This is the floor of a 2.6 kg quadcopter, on which arms, electronics and camera are mounted. Datum: middle of the four motors, x sideways, nose towards -y, in mm.

- Four arms lie on top. Each brings up to 29 N of lift at (±129, ±109), and is held by M3 screws at (±20, ±27) and (±10, ±35).
- A stiffening plate lies underneath, on the same screws.
- Roof supports: M3 at (±15.25, -69.5) and (±10, 85.5).
- Controller boards: M3 screws at (±15.25, ±15.25), which must stay put when the boards come off. Spare pattern at (±10, ±10).
- Video transmitter: M3 at (±15.25, 46.25) and (±15.25, 76.75).
- Two camera plates, 2.5 thick, stand at x ±10.75. Their tabs, 6.04 long and centred at y -76, must hold without glue.
- Low mass; landings on grit.
- 3,000 a year.

The floor must be stiff and light, and nearly all its neighbours meet it flat, so I rout it from 3 mm carbon-epoxy sheet. No tooling is needed.

The outline follows the loads. It is about 50 mm wide at the arm roots, stays wide enough round the board screws to leave 2 mm beside their holes, and narrows to 33 mm between them. Windows take out laminate that no screw or arm root uses. Their corners have radii of at least 1.5 mm, which a 1.6 mm cutter can follow.

The board screws must stay when the boards come off, so their holes are 4.2 mm and take press nuts. All other screw holes are 3.2 mm, clear for M3.

The camera plates' slots are 6.00 mm long for tabs of 6.04, which gives a light press, and 2.55 mm wide for plates of 2.5. A round cutter would leave material in the slots' corners and hold the square tabs off, so each corner has a relief of 0.9 mm radius.

The model, in build123d:

```python
"""Bottom plate."""

import math
from build123d import *

CORNERS = {"front left": (1, -1), "front right": (-1, -1), "rear right": (-1, 1), "rear left": (1, 1)}
BOTTOM_T = 3
SIDE_T = 2.5
M3_CLEAR = 3.2
PRESS_NUT_HOLE = 4.2
FRONT_POST, MID_POST, REAR_POST, ARM_NUT = (15.25, -69.5), (10, 35), (10, 85.5), (20, 27)
STACK, SMALL_STACK = 30.5, 20  # standard squares for controller boards
VTX_Y = 61.5
CAMERA_W = 19  # standard micro camera
TAB_Y = -76
SLOT_L = 6
TAB_PLAY = 0.05
RELIEF_R = 0.9  # notches in the slots' corners let the square tabs seat
BOTTOM_HALF = [(5.5, -81, 2), (8, -82.8, 2), (13, -82.6, 4), (17.5, -76.5, 6), (19.8, -70.5, 4), (19, -66, 3), (15.3, -63, 3), (15.3, -43, 4),
               (25.2, -30, 4), (24.6, -23.5, 4), (19.6, -19, 4), (19.4, -12, 3), (16.5, -9, 3), (16.5, 9, 3), (19.4, 12, 3), (19.6, 19, 4),
               (24.6, 23.5, 4), (24.2, 29.5, 4), (18.2, 38, 4), (18.6, 48.5, 3), (11.5, 54.5, 4), (11.5, 68.5, 4), (18.6, 74.5, 3), (18.6, 79.5, 3),
               (14.4, 83, 2), (14.4, 89.8, 3.5)]
BOTTOM_WINDOWS = [[(2, -63.5, 1.5), (9, -66.5, 1.5), (11.8, -61, 1.5), (11.5, -54.5, 1.5), (2, -57.5, 1.5)],
                  [(1.5, -54, 1.5), (10, -51, 1.5), (10, -42, 1.5), (1.5, -43, 1.5)],
                  [(1.5, -25, 1.5), (6, -25, 1.5), (11, -19, 1.5), (7, -13, 1.5), (1.5, -13, 1.5)],
                  [(1.5, 25, 1.5), (6, 25, 1.5), (11, 19, 1.5), (7, 13, 1.5), (1.5, 13, 1.5)],
                  [(1.5, 43, 1.5), (7.5, 43, 1.5), (6.5, 55, 1.5), (1.5, 55, 1.5)],
                  [(1.5, 58, 1.5), (7, 58, 1.5), (7, 68, 1.5), (1.5, 68, 1.5)]]
CAMERA_WINDOW = [(4, -78.3, 1.5), (6.5, -70, 1.5)]
FLOOR_WINDOWS = [[(5.5, -6, 2), (5.5, 6, 2)], [(5, 73.5, 2), (4, 83, 2)]]


def outline(corners):
    """A face through (x, y, radius) corners."""
    points = [Vector(x, y) for x, y, _ in corners]
    ends = []
    for k, (here, corner) in enumerate(zip(points, corners)):
        back, on = (points[k - 1] - here).normalized(), (points[(k + 1) % len(points)] - here).normalized()
        half, r = math.radians(back.get_angle(on)) / 2, corner[2]
        reach = r / math.tan(half)
        ends.append((here + back * reach, here + (back + on).normalized() * (r / math.sin(half) - r), here + on * reach, r))
    edges = []
    for (first, middle, last, r), following in zip(ends, ends[1:] + ends[:1]):
        if r:
            edges.append(Edge.make_three_point_arc(first, middle, last))
        edges.append(Edge.make_line(last, following[0]))
    face = Face(Wire(edges))
    return face if face.normal_at().Z > 0 else -face


def flipped(corners, sx=-1, sy=1):
    return [(sx * x, sy * y, r) for x, y, r in corners]


def both_sides(half):
    return half + flipped(half)[::-1]


def pair(x, y):
    return [(x, y), (-x, y)]


def four(x, y, middle=0):
    return [(sx * x, middle + sy * y) for sx, sy in CORNERS.values()]


POSTS = pair(*FRONT_POST) + four(*MID_POST) + pair(*REAR_POST)
STACK_HOLES = four(STACK / 2, STACK / 2)
VTX_HOLES = four(STACK / 2, STACK / 2, VTX_Y)
SIDE_X = (CAMERA_W + SIDE_T) / 2

with BuildPart() as plate:
    with BuildSketch():
        add(outline(both_sides(BOTTOM_HALF)))
        for window in BOTTOM_WINDOWS:
            add([outline(window), outline(flipped(window))], mode=Mode.SUBTRACT)
        add([outline(both_sides(window)) for window in (CAMERA_WINDOW, *FLOOR_WINDOWS)], mode=Mode.SUBTRACT)
        with Locations(pair(SIDE_X, TAB_Y)):  # slots for the side plates' tabs
            Rectangle(SIDE_T + TAB_PLAY, SLOT_L, mode=Mode.SUBTRACT)
            with GridLocations(SIDE_T + TAB_PLAY, SLOT_L - 2 * RELIEF_R, 2, 2):
                Circle(RELIEF_R, mode=Mode.SUBTRACT)
    extrude(amount=BOTTOM_T)
    with Locations(POSTS + four(*ARM_NUT) + VTX_HOLES + four(SMALL_STACK / 2, SMALL_STACK / 2)):
        Hole(M3_CLEAR / 2)
    with Locations(STACK_HOLES):
        Hole(PRESS_NUT_HOLE / 2)

result = plate.part
```
